A rubber safety edge wraps each end of a factory cart. It snaps over a rail on the shell, and the rail's screws also hold the shell to the frame.

- Datum: the cart's end face and centreline. The shell is 460 mm wide, with 90 mm corner radii.
- The rubber's groove: 15 mm high for the first 2 mm from the shell, then 17 mm high for 3 mm.
- M5 countersunk screws: two in the end face, 100 mm either side of the centreline, and one in each side face, 110 mm back.
- The rubber's signal lead enters one shell side, 140 mm back, through a grommet 12.5 mm across, which must stay free.
- Between the screws, the shell stands 2 mm off the frame.
- Nothing hard may stand proud inside the rubber.
- Pushing against a wall, the cart presses with 400 N.
- Indoor use. 400 a year.

The rubber's groove calls for the same T section all the way round, so the rail is an aluminium extrusion, bent at both corners. 6063-T6 takes a fine section and still bends.

The neck is 15 x 2 mm and the head 17 x 3. That leaves a lip of 1 mm above and below for the rubber to snap behind. Round the 90 mm corner the 5 mm depth stretches the outside by 2.5 / 92.5 = 2.7%, well within what the alloy stands.

Each leg ends 128 mm back. That is past the side screw at 110 and about 6 mm short of the lead's grommet.

The four holes are 5.5 mm, countersunk to 11.2, so the heads sink in and the rubber closes on a flat face. They are made after bending, in a jig, because bending shifts them. A wall spreads its 400 N over the flat 280 mm of the end. The 200 mm between the end screws then bend with 7.1 N m at most: on 65 mm³ that is 110 MPa, which the alloy stands.

The model, in CadQuery:

```python
"""Bumper rail. The origin is on the floor under the cart's middle: the end face is at x = 360, the rail's mid-height at z = 45."""

import cadquery as cq

LENGTH = 720
WIDTH = 460
CORNER = 90
BUMPER_Z = 45
RAIL_END, RAIL_DEPTH, RAIL_STEM, RAIL_NECK, RAIL_HEAD = 232, 5, 2, 15, 17
RAIL_END_Y, RAIL_SIDE_X = 100, 250  # its screws
CLEAR = {3: 3.4, 4: 4.5, 5: 5.5, 6: 6.6, 8: 9}
COUNTERSINK = 2.24  # ISO 10642 head, in diameters
SIDES = (1, -1)


def on_end(out=0):
    """On the +x end, looking out; out is measured from the shell's face."""
    return cq.Workplane("YZ", origin=(LENGTH / 2 + out, 0, BUMPER_Z))


def on_side(side, out=0):
    return cq.Workplane(cq.Plane((RAIL_SIDE_X, side * (WIDTH / 2 + out), BUMPER_Z), (-side, 0, 0), (0, side, 0)))


def end_path(x_end):
    """The shell's face round the +x end, at the bumper's height."""
    x, y = LENGTH / 2, WIDTH / 2
    return (
        cq.Workplane("XY", origin=(0, 0, BUMPER_Z))
        .moveTo(x_end, -y)
        .lineTo(x - CORNER, -y)
        .tangentArcPoint((x, -y + CORNER), relative=False)
        .lineTo(x, y - CORNER)
        .tangentArcPoint((x - CORNER, y), relative=False)
        .lineTo(x_end, y)
        .wire()
    )


def across_end_path(x_end):
    return cq.Plane((x_end, -WIDTH / 2, BUMPER_Z), (0, -1, 0), (1, 0, 0))


RAIL_SECTION = [(d, s * h / 2) for s in SIDES for d, h in [(0, RAIL_NECK), (RAIL_STEM, RAIL_NECK), (RAIL_STEM, RAIL_HEAD), (RAIL_DEPTH, RAIL_HEAD)][::s]]

rail = cq.Workplane(across_end_path(RAIL_END)).polyline(RAIL_SECTION).close().sweep(end_path(RAIL_END))

rail = (
    rail.copyWorkplane(on_end(RAIL_DEPTH))
    .pushPoints([(s * RAIL_END_Y, 0) for s in SIDES])
    .cskHole(CLEAR[5], COUNTERSINK * 5, 90, depth=RAIL_DEPTH)
)
for side in SIDES:
    rail = (
        rail.copyWorkplane(on_side(side, RAIL_DEPTH))
        .pushPoints([(0, 0)])
        .cskHole(CLEAR[5], COUNTERSINK * 5, 90, depth=RAIL_DEPTH)
    )

result = rail
```
